The column hangs from a robot's arm, carries a tool that turns about a horizontal axis at its foot, and houses the air cylinder that turns it. From that axis, the arm's face is 192 mm up, with four M6 screws on 48 × 38 mm centred 14 mm behind. The tool's hub is 34.7 mm wide and turns on an 8 mm pin. The cylinder, 47 mm square and 84 long, hangs by a 26 mm wide eye on a 10 × 55 mm pin, 162 up and 17.5 behind, and swings back 3.5°. It pushes with up to 483 N. An M6 stop screw on the left points forward and 9° up, passes 31 mm over the axis and bears with 300 N. The tool's plate leans back to 14 mm in front of the axis. An accessory rail is screwed to the right side by two M5 screws from inside, and a hose bracket to the left by two M4; this bracket also covers the open end of the cylinder pin's hole and keeps the pin in. One more M4 screw on the left, 45 up and 8 behind, holds the hoses' clips. We need 300 a year.

Milled 6061-T6 suits a deep, open housing at 300 a year. A section of 60 × 50 mm leaves 5.5 mm walls beside a 49 mm bay, which gives the cylinder 1 mm on each side. The front face stands 11 mm ahead of the axis, 3 mm clear of the leaning plate.

Above the bay a 26.2 mm neck guides the cylinder's eye. Below, a 35 mm fork takes the hub between two ears, each 10 mm wide. Both pin holes start at the left and end blind on the right, so the pins can't pass through.

A 32 × 72 mm window in the left wall lets a key reach the rail's screws. It leaves 18 mm of that wall's depth. Half the cylinder's force there gives 242/(18 × 5.5) = 2.4 N/mm² of direct stress. The stop has its own slanted seat in the left prong. The back is scooped toward the foot.

The part in FreeCAD (millimetres):

```python
"""Column."""

import math

import FreeCAD as App
import Part
from FreeCAD import Vector

G18 = 9.73  # G1/8 port, ISO 228
PITCH = {2: 0.4, 3: 0.5, 4: 0.7, 5: 0.8, 6: 1, 8: 1.25, G18: 0.907, 10: 1, 12: 1, 14: 1}
TAP_DRILL = {3: 2.5, 4: 3.3, 5: 4.2, 6: 5, G18: 8.8}
CLEAR = {3: 3.4, 4: 4.5, 5: 5.5, 6: 6.6}
CSK_D = {3: 6.72, 5: 11.2}  # heads of ISO 10642
RUN_OUT = 2.5  # pitches of drilled hole under a blind thread
POINT = 0.3  # height of a 118 degree drill point, in diameters
REAM_STOCK = 0.2
RUN_FIT = 0.03  # reamed hole over a bought pin
PIN_LEAD = 0.3
DIP = 10  # degrees by which the tool's plate leans back when the tool stands square
COL_W, COL_FRONT, COL_BACK, COL_TOP = 60, -11, 39, 192
FOOT_Z, FOOT_BACK, SCOOP_Z, SCOOP_R = 3, 11, 66.5, 115
FORK_W, FORK_ROOF = 35, 70
FORK_R = 3.5  # corners of the fork's roof
EAR_R, EAR_OUT = 9, 27.5
HOST_HOLES = [(x, y) for x in (-24, 24) for y in (COL_FRONT + 6, COL_BACK - 6)]  # M6 on 48 x 38, for the host's arm
HOST_DEPTH = 12
PIVOT_D, PIVOT_END, PIVOT_RUN_OUT, PIVOT_RELIEF = 8, 24.5, 0.8, 9.5  # the pin ends blind in the right ear
PIVOT_SCREW_X = -22.5  # set screw under the left ear
BAY_W, BAY_Z, BAY_FLOOR, BAY_R = 49, (49, 154), -8, 6.5  # bay for the wrist's cylinder, open to the back
NICHE_W, LOFT_W, LOFT_Z = 26.2, 38, (170, 188)  # its neck, which holds the cylinder's eye, and the hollow over it
CYLINDER_PIVOT, CYLINDER_PIN_D, CYLINDER_PIN_L = (17.5, 162), 10, 55  # the pin ends blind in the right wall
STOP_X, STOP_Z, STOP_DEPTH = -(COL_W + FORK_W) / 4, 31, 17  # stop for the tool's upright pose, square to the face that meets it
STOP_SEAT, STOP_SEAT_TOP, STOP_SEAT_R = -12, 43, 5  # its seat in the left prong
TIE_SCREW = (8, 45)  # M4, for the hoses' clips
RAIL_L = 105
RAIL_Y = 2
RAIL_PITCH = 13.5
RAIL_N = 8
RAIL_Z = SCOOP_Z + RAIL_L / 2
RAIL_HOLES = [(k - (RAIL_N - 1) / 2) * RAIL_PITCH for k in range(RAIL_N)]
RAIL_SCREW_Z = [RAIL_Z + RAIL_HOLES[k] for k in (1, -3)]  # screwed from the bay
HATCH_W, HATCH_Y, HATCH_Z = 32, RAIL_Y - BAY_R, (74, 146)  # window in the left wall for these screws and their key
STOP_EARLY = 1  # degrees before that lean at which the tool meets the stop's pad, which has room to give before the plate reaches the column
UPRIGHT = STOP_EARLY - DIP
PIVOT_L = EAR_OUT + PIVOT_END
SHELF_SCREWS, SHELF_SCREW_DEPTH = [(y, 165) for y in (6, 30)], 9
X, Y, Z = Vector(1, 0, 0), Vector(0, 1, 0), Vector(0, 0, 1)


def rounded_box(corner, size, r, axis):
    """A box with its edges along the axis rounded."""
    box = Part.makeBox(*size, corner)
    return box.makeFillet(r, [e for e in box.Edges if e.tangentAt(e.FirstParameter).cross(axis).Length < 1e-6])


# A place is a point and the direction out of the material.


def bored(places, d, depth):
    """Flat-bottomed holes under the places."""
    return [Part.makeCylinder(d / 2, depth, at, -out) for at, out in places]


def drilled(places, d, depth):
    """Holes that end in the drill's point."""
    points = [Part.makeCone(d / 2, 0, POINT * d, at - out * depth, -out) for at, out in places]
    return bored(places, d, depth) + points


def tapped(places, m, depth):
    """Blind threads, with their run-out."""
    return bored(places, m, depth) + drilled(places, TAP_DRILL[m], depth + RUN_OUT * PITCH[m])


def sunk(places, d, wide):
    """Chamfers or countersinks on holes of d."""
    return [Part.makeCone(d / 2 + wide, d / 2, wide, at, -out) for at, out in places]


def pin_holes(places, d, depth):
    """Reamed holes with a lead-in."""
    return bored(places, d, depth) + sunk(places, d, PIN_LEAD)


def left(points):
    """Places on the left wall."""
    return [(Vector(-COL_W / 2, y, z), -X) for y, z in points]


STOPPED = App.Rotation(X, UPRIGHT)
STOP_HOLE = (STOPPED.multVec(Vector(STOP_X, STOP_SEAT, STOP_Z)), STOPPED.multVec(-Y))

outline = [
    Vector(-COL_W / 2, y, z)
    for y, z in ((FOOT_BACK, FOOT_Z), (COL_FRONT, FOOT_Z), (COL_FRONT, COL_TOP), (COL_BACK, COL_TOP), (COL_BACK, SCOOP_Z))
]
chord = outline[0] - outline[-1]
sagitta = SCOOP_R - math.sqrt(SCOOP_R**2 - (chord.Length / 2) ** 2)
scoop_mid = (outline[0] + outline[-1]) * 0.5 + chord.cross(X) * (sagitta / chord.Length)
scoop = Part.Arc(outline[-1], scoop_mid, outline[0]).toShape()
column = Part.Face(Part.Wire(Part.makePolygon(outline).Edges + [scoop])).extrude(X * COL_W)

# ears
ear_front, ear_back = Vector(-EAR_OUT, -EAR_R, 0), Vector(-EAR_OUT, EAR_R, 0)
ear_arc = Part.Arc(ear_front, Vector(-EAR_OUT, 0, -EAR_R), ear_back).toShape()
ear_top = Part.makePolygon([ear_back, ear_back + Z * EAR_R, ear_front + Z * EAR_R, ear_front])
ears = Part.Face(Part.Wire([ear_arc] + ear_top.Edges)).extrude(X * (2 * EAR_OUT))
column = column.fuse(ears).removeSplitter()

# fork
fork = rounded_box(Vector(-FORK_W / 2, -COL_W, -FORK_ROOF), (FORK_W, 2 * COL_W, 2 * FORK_ROOF), FORK_R, Y)

# bay, neck and loft
bay_depth = COL_BACK - BAY_FLOOR
bay = rounded_box(Vector(-BAY_W / 2, BAY_FLOOR, BAY_Z[0]), (BAY_W, bay_depth, BAY_Z[1] - BAY_Z[0]), BAY_R, Y)
neck = Part.makeBox(NICHE_W, bay_depth, sum(LOFT_Z) / 2 - BAY_Z[1], Vector(-NICHE_W / 2, BAY_FLOOR, BAY_Z[1]))
loft = rounded_box(Vector(-LOFT_W / 2, BAY_FLOOR, LOFT_Z[0]), (LOFT_W, bay_depth, LOFT_Z[1] - LOFT_Z[0]), BAY_R, Y)

# seat of the stop, and window
seat = rounded_box(Vector(-COL_W / 2, STOP_SEAT - COL_W, STOP_SEAT_TOP - COL_W), (COL_W / 2, COL_W, COL_W), STOP_SEAT_R, X)
seat = seat.rotated(Vector(0, 0, 0), X, UPRIGHT)
hatch = rounded_box(Vector(-COL_W / 2, HATCH_Y, HATCH_Z[0]), (COL_W / 2, HATCH_W, HATCH_Z[1] - HATCH_Z[0]), BAY_R, X)

for pocket in (fork, bay, neck, loft, seat, hatch):
    column = column.cut(pocket)
column = column.removeSplitter()

holes = bored(left([(0, 0)]), PIVOT_RELIEF, COL_W / 2 - EAR_OUT)
for place, d, length in (
    ((Vector(-EAR_OUT, 0, 0), -X), PIVOT_D, PIVOT_L),
    (*left([CYLINDER_PIVOT]), CYLINDER_PIN_D + RUN_FIT, CYLINDER_PIN_L + PIN_LEAD),
):
    holes += pin_holes([place], d, length)
    holes += bored([place], round(d - REAM_STOCK, 1), length + PIVOT_RUN_OUT)
holes += bored([(Vector(PIVOT_SCREW_X, 0, -EAR_R - 1), -Z)], 4, EAR_R + 1)
holes += bored(left([TIE_SCREW]), 4, COL_W / 2)
rail_screws = [(Vector(BAY_W / 2, RAIL_Y, z), -X) for z in RAIL_SCREW_Z]
holes += bored(rail_screws, CLEAR[5], COL_W)
holes += sunk(rail_screws, CLEAR[5], (CSK_D[5] - CLEAR[5]) / 2)
holes += tapped([(Vector(x, y, COL_TOP), Z) for x, y in HOST_HOLES], 6, HOST_DEPTH)
holes += tapped([STOP_HOLE], 6, STOP_DEPTH)
holes += tapped(left(SHELF_SCREWS), 4, SHELF_SCREW_DEPTH)

for hole in holes:
    column = column.cut(hole)

result = column.removeSplitter()
Part.show(result)
```
